One of the robot's shoulder links is a casting with a round drum, and the drum has an open, dry pocket on its inner side. Close it, so that fruit juice, dust and dropped screws stay out.

The pocket is 266 mm across. Round it runs a flat machined rim, out to 309 mm, with six M5 threads evenly spaced on a 288 mm circle, 10 mm deep. The casting leaves a clear circle of 332 mm round the rim. Another link turns past, and its nearest screw heads are 31 mm from the rim's face. Between the two links a cable bundle 15 mm thick crosses the pocket, its near side about 11 mm from the rim's face.

There is no pressure and no load but a knock in service. The hall is damp. We build 300 robots a year, with one of these on each.

Nothing loads this lid, so a flat disc is enough. I laser-cut it from 2 mm S235 sheet and paint it against the damp. At 300 a year a pressed lid would need a tool and gain nothing.

The disc is 304 mm across. It overlaps the rim by 19 mm all round the pocket, and stays about 2.5 mm inside the rim's edge, so that nothing catches on it. Six 5.5 mm holes on the 288 mm circle take the M5 screws, with enough play for the casting's threads.

Screwed to the bare rim, the lid wouldn't keep juice out: the screws are 144 mm apart, and between them 2 mm sheet doesn't lie tight. So before the lid is screwed on, the rim gets a closed 3 mm bead of silicone sealant on a 274 mm circle, between the pocket and the screw holes. I choose a neutral-curing silicone, as the acetic kind rusts bare iron.

With 5 mm screw heads on 2 mm of sheet the lid stands 7 mm proud, and 24 mm remain to the link that turns past, but only about 4 mm to the cable bundle. Flush heads aren't needed, so there is no countersinking.

CAD program (OpenSCAD, mm):

```openscad
// Drum cover.
// It is bedded on a closed bead of neutral-curing silicone, inside the screw holes.

$fn = 96;

clear_5 = 5.5;
drum_d = 310;
cover_t = 2;
cover_screws = 6;
cover_circle = 288;
eps = 0.01;

// The places of a ring of screws; they straddle x unless a start is given.
module ring(count, circle_d, start = undef) {
    first = is_undef(start) ? 180 / count : start;
    for (k = [0 : count - 1])
        rotate([0, 0, first + 360 * k / count])
            translate([circle_d / 2, 0, 0])
                children();
}

module drum_cover() {
    difference() {
        cylinder(h = cover_t, r = drum_d / 2 - 3, $fn = 360);
        ring(cover_screws, cover_circle)
            translate([0, 0, -eps])
                cylinder(h = cover_t + 2 * eps, d = clear_5);
    }
}

drum_cover();
```
